- The field for the column's name, at the top of a switchgear cabinet's front.
- Sits on the header, a moulded PC-ABS cover. Datum: the header's middle and its lower edge.
- The header's face is flat over a width of 577. Its air openings start 44 up, and its lower edge is rounded up to 1.5. The openings must stay free, as the cabinet has no fans.
- Two screws hold the header from the front, 275 to either side and 52 up. They must stay within reach.
- No holes can be made in the header for this part.
- No load but wiping. Indoors at 35 °C, with warm air leaving just above.
- 500 a year.

With no holes allowed in the header, the strip is held by adhesive tape and needs no features of its own. It is a plain blank, cut from 1 mm coloured acrylic sheet, so it needs no paint.

Acrylic expands with heat about as much as the PC-ABS beneath it. Along a strip this long, that spares the tape from shear when warm air leaves the cabinet.

The blank is 576 x 38 with corners of radius 1. On the 577 flat it leaves about 0.5 at each end. Set with its middle 23 above the header's lower edge, it covers from 4 to 42: clear of the rounded edge, 2 below the air openings, and well below the two screws.

CAD program (CadQuery, mm):

```python
"""Name strip. The origin is the middle of its back, 23 above the header's lower edge; +Y points up and +Z to the front."""

import cadquery as cq

NAME_STRIP_W = 576
NAME_STRIP_H = 38
NAME_STRIP_T = 1

result = (
    cq.Workplane("XY")
    .rect(NAME_STRIP_W, NAME_STRIP_H)
    .extrude(NAME_STRIP_T)
    .edges("|Z")
    .fillet(1)
)
```
